Through this door an operator hands wafer cassettes into a furnace, and through it sees whether they are there. The opening is 798.4 wide and 710 high; positions are from its lower left corner, seen from outside. Cassettes stand centred at x 194 and 604, from height 50 to 253. Weld-on hinges turn about x 2, 4.5 mm before the face, at heights 105 and 605, through 185°. A latch with a body of 52 x 76, made for a 1.5 mm panel, sits at 714, 355. A stop tab stands 20 mm behind the flush face, and on it an inductive switch ends 4 mm behind the face at 754, 684; it must sense the shut door, with a range of 4 mm on steel. A 5 mm clear pane will be cut to suit and taped behind. 150 a year.

The switch settles the material: the door must be steel near its upper free corner. With 1.5 mm DC01 sheet, the inner face lies 2.5 mm from the switch, inside its 4 mm range.

The door is a tray of 790 x 702 mm with 20 mm flanges on four sides. That leaves 4 mm all round, makes the flanges meet the stop tab, and gives the hinges an edge for welding.

The view is 542 x 582 mm with 22 mm corner radii. It shows the middle of both cassettes. Side borders of 124 mm leave room for the latch, whose cut-out ends 17.75 mm from the view, and keep solid steel in front of the switch. Top and bottom borders are 60 mm.

The latch's cut-out is 52.5 x 76.5 mm. Powder takes up to 0.2 mm from each edge, which leaves at least 52.1 x 76.1 mm for the body of 52 x 76 mm. A cut-out of the body's own size would end up to 0.4 mm too small each way, and the latch would not go in. The latch's 8 mm rim still covers the larger one.

The blank is laser cut, folded, and powder coated after the hinges are welded.

The model, in build123d:

```python
"""Port door, seen from outside: x to the right, y inward from the face, z up. The origin is the door's own lower left corner, 4 mm right of and 4 mm above the opening's."""

from build123d import *

UP = (0, 0, 1)
RIGHT = (1, 0, 0)
FRONT = (0, -1, 0)
CUT = Mode.SUBTRACT


class Room:
    """The box that a piece or a feature fills. A piece's origin is the low corner of its room."""
    def __init__(self, x0, x1, y0, y1, z0, z1):
        self.x0, self.x1, self.y0, self.y1, self.z0, self.z1 = x0, x1, y0, y1, z0, z1
        self.sides = {"x0": x0, "x1": x1, "y0": y0, "y1": y1, "z0": z0, "z1": z1}

    @property
    def at(self):
        return Pos(self.x0, self.y0, self.z0)

    @property
    def size(self):
        return (self.x1 - self.x0, self.y1 - self.y0, self.z1 - self.z0)

    @property
    def mid(self):
        return Vector(self.x0 + self.x1, self.y0 + self.y1, self.z0 + self.z1) / 2

    def grown(self, x=0, y=0, z=0):
        return Room(self.x0 - x, self.x1 + x, self.y0 - y, self.y1 + y, self.z0 - z, self.z1 + z)

    def but(self, **faces):
        return Room(**{**self.sides, **faces})


def facing(way, x, y, z):
    """A place whose z axis points that way; on a wall its y axis points up."""
    return Location(Plane((x, y, z), x_dir=RIGHT if way[2] else (-way[1], way[0], 0), z_dir=way))


def pair(middle, apart):
    return (middle - apart / 2, middle + apart / 2)


def centred(wide, high, z0, z1, x=0, y=0):
    return Room(*pair(x, wide), *pair(y, high), z0, z1)


SKIN = 1.52
PLATE_10 = 9.53
DEPTH = 600  # where the furnace's main frame begins
BASE_Z = 60
TOP_Z = 2475
RAIL = 38.1
DOOR_DEEP, DOOR_GAP = 20, 4
LATCH_DEEP = 14
LATCH_EASE = 0.25  # between the latch's body and each edge of its cut-out, before powder takes up to 0.2


class Latch:
    """A flush slide latch: its face, the rim round its cut-out, and how far its keeper's edge lies beside its middle and behind the door's face."""
    def __init__(self, wide, high, rim, reach, grip):
        self.wide, self.high, self.rim, self.reach, self.grip = wide, high, rim, reach, grip


INSTRUMENT_LATCH = Latch(68, 92, 8, 84, RAIL)
GAS_LIGHT_R = 22
TUBE = 50.8
MAIN_W = 900
BAY = 650
INNER_X, PORT_Y = MAIN_W / 2 - TUBE, DEPTH + 3 * BAY + TUBE
MAIN_ROOF = Room(*pair(0, MAIN_W), DEPTH, PORT_Y, TOP_Z - SKIN, TOP_Z)
FLOOR_Z, DECK_Z, EAVE_Z = BASE_Z + TUBE, 1416, MAIN_ROOF.z0 - TUBE
PORT_SILL_Z, PORT_HEAD_Z = 850, 1560
LEVELS = (BASE_Z, DECK_Z - TUBE, EAVE_Z)  # undersides of the rails
MAIN_FOOT_PLATE = Room(-MAIN_W / 2, -INNER_X, DEPTH, DEPTH + TUBE, BASE_Z, BASE_Z + PLATE_10)
MAIN_POST = MAIN_FOOT_PLATE.but(z0=MAIN_FOOT_PLATE.z1, z1=MAIN_ROOF.z0)
SIDE_RAIL = MAIN_POST.but(y0=DEPTH + TUBE, y1=DEPTH + BAY, z0=0, z1=TUBE)
SERVICE_SIDE, PORT_SIDE = Pos(-MAIN_W / 2, SIDE_RAIL.mid.Y) * Rot(Z=-90), Pos(0, PORT_Y) * Rot(Z=180)  # each door is laid out as if it faced -y
SERVICE_DOORWAY = Room(*pair(0, SIDE_RAIL.size[1]), 0, DOOR_DEEP, FLOOR_Z, LEVELS[1])
SERVICE_DOOR = SERVICE_DOORWAY.grown(x=-DOOR_GAP, z=-DOOR_GAP)
PORT_DOOR = Room(-INNER_X, INNER_X, 0, DOOR_DEEP, PORT_SILL_Z, PORT_HEAD_Z).grown(x=-DOOR_GAP, z=-DOOR_GAP)
PORT_LIGHT = PORT_DOOR.grown(x=-124, z=-60).but(y1=SKIN)
MAIN_LATCH = Latch(INSTRUMENT_LATCH.wide, INSTRUMENT_LATCH.high, INSTRUMENT_LATCH.rim, INSTRUMENT_LATCH.reach, TUBE)
MAIN_DOORS = ((SERVICE_SIDE, SERVICE_DOOR), (PORT_SIDE, PORT_DOOR))
MAIN_LATCHES = [side * facing(FRONT, door.x1 + DOOR_GAP - MAIN_LATCH.reach, 0, door.mid.Z) for side, door in MAIN_DOORS]


def datum(room):
    """Features are placed by the layout's sizes, while the piece keeps its origin at its own corner."""
    return Locations(room.at.inverse())


def section_plane(axis, at):
    """The sketch plane across an axis; its own axes are the next two (x: y, z; y: z, x; z: x, y)."""
    return {"x": Plane.YZ, "y": Plane.ZX, "z": Plane.XY}[axis].offset(at)


def block(room, mode=Mode.ADD, r=0, axis="z"):
    """A block or a pocket, with the edges along the axis rounded by r."""
    k = "xyz".index(axis)
    u, v, mid = (k + 1) % 3, (k + 2) % 3, tuple(room.mid)
    with BuildPart(mode=Mode.PRIVATE) as feature:
        with BuildSketch(section_plane(axis, room.sides[axis + "0"])), Locations((mid[u], mid[v])):
            RectangleRounded(room.size[u], room.size[v], r) if r else Rectangle(room.size[u], room.size[v])
        extrude(amount=room.size[k])
    add(feature.part, mode=mode)


def outline(points):
    """A face through the corners (u, v) or (u, v, radius)."""
    with BuildSketch(mode=Mode.PRIVATE) as sketch:
        with BuildLine():
            Polyline([p[:2] for p in points], close=True)
        make_face()
        for u, v, r in (p for p in points if len(p) == 3):
            fillet(sketch.vertices().sort_by_distance((u, v, 0))[0], r)
    return sketch.sketch


def bent(points, t, axis, start, end):
    """Sheet bent along this middle line, with an inside radius of one thickness."""
    plane = section_plane(axis, start)
    path = [Vector(*p) for p in points]
    ways = [(b - a).normalized() for a, b in zip(path, path[1:])]
    sides = {1: [], -1: []}
    for point, before, after in zip(path, [ways[0], *ways], [*ways, ways[-1]]):
        mitre = Vector(UP).cross(before + after) * (t / 2 / (1 + before.dot(after)))
        turn = before.cross(after).Z
        for side, corners in sides.items():
            corner = point + mitre * side
            corners.append((corner.X, corner.Y, t if turn * side > 0 else 2 * t) if abs(turn) > 1e-6 else (corner.X, corner.Y))
    add(extrude(plane * outline(sides[1] + sides[-1][::-1]), end - start, dir=plane.z_dir, mode=Mode.PRIVATE))


def tray(room, t, face, flanges, short=0):
    """A sheet on one side of the room ("y0"), with flanges folded along other sides ("x0 x1") that stop short of its ends."""
    def inward(side, by):
        return room.sides[side] + (by if side[1] == "0" else -by)

    rim = face[0] + "10"[int(face[1])]
    flat = room.but(**{side: inward(side, 2 * t) for side in flanges.split()}, **{rim: inward(face, t)})
    block(flat)
    for side in flanges.split():
        axis = next(a for a in "xyz" if a not in face + side)
        line = [(inward(side, 3 * t), inward(face, t / 2)), (inward(side, t / 2), inward(face, t / 2)), (inward(side, t / 2), room.sides[rim])]
        line = line if axis + side[0] in "xyzx" else [p[::-1] for p in line]
        bent(line, t, axis, flat.sides[axis + "0"] + short, flat.sides[axis + "1"] - short)


def door_leaf(room, face="y0"):
    tray(room, SKIN, face, "x0 x1 z0 z1" if face[0] == "y" else "y0 y1 z0 z1")


def latch_dish(latch):
    return centred(latch.wide, latch.high, -LATCH_DEEP, 0).grown(-latch.rim, -latch.rim)


def main_door(k):
    side, door = MAIN_DOORS[k]
    door_leaf(door)
    with Locations(side.inverse() * MAIN_LATCHES[k]):
        block(latch_dish(MAIN_LATCH).grown(LATCH_EASE, LATCH_EASE), CUT)


with BuildPart() as door, datum(PORT_DOOR):
    main_door(1)
    block(PORT_LIGHT, CUT, GAS_LIGHT_R, "y")

result = door.part
```
